- Joins two neighbouring legs of a welded machine frame, under the bed and along its length, so that the frame does not sway when the bridge above it accelerates.
- The legs are 80 x 80 mm square tube with 8 mm corner radii, at 1,200 mm centres. The member's centreline is 440 mm over the floor, on the legs' centreline.
- The bridge pushes along the frame with up to 780 N at a height of 770 mm, shared by six legs. Taken wholly by this member, that is 130 N x 0.77 m = 100 N m at one end, bending it in the upright plane.
- The frame stands in a dusty workshop.
- 80 a year.

The gap between the legs' faces is 1,200 - 80 = 1,120 mm, and that is the length. Rectangular S235 tube needs two square saw cuts and welds directly to the legs.

I take 60 x 40 x 3 mm, with the 60 mm side level. It lies within the 64 mm flat of the leg's face, so the weld does not have to bridge the rounded corners. Bent over its 40 mm height, the section modulus is about 6,700 mm³, and 100 N m gives 15 MPa. That leaves ample reserve for the welds.

Welding both ends shut would trap hot air, which blows out through the last of the seam. A 5 mm vent through the lower wall at mid-length lets it escape, and pointing down it does not collect dust.

CAD program (CadQuery, mm):

```python
"""Long tie."""

import cadquery as cq

LEG_TUBE, TIE_TUBE = (80, 80, 4, 8), (60, 40, 3, 6)
LEG_YS = (200, 1400, 2600)
VENT_D = 5


def box_tube(section, length):
    width, height, wall, radius = section
    outside = cq.Workplane("XY").box(length, width, height).edges("|X").fillet(radius)
    inside = (
        cq.Workplane("XY")
        .box(length, width - 2 * wall, height - 2 * wall)
        .edges("|X")
        .fillet(radius - wall)
    )
    return outside.cut(inside)


length = LEG_YS[1] - LEG_YS[0] - LEG_TUBE[0]

vent = (
    cq.Workplane("XY", origin=(0, 0, -TIE_TUBE[1] / 2))
    .circle(VENT_D / 2)
    .extrude(TIE_TUBE[2])
)
tube = box_tube(TIE_TUBE, length).cut(vent)

result = tube
```
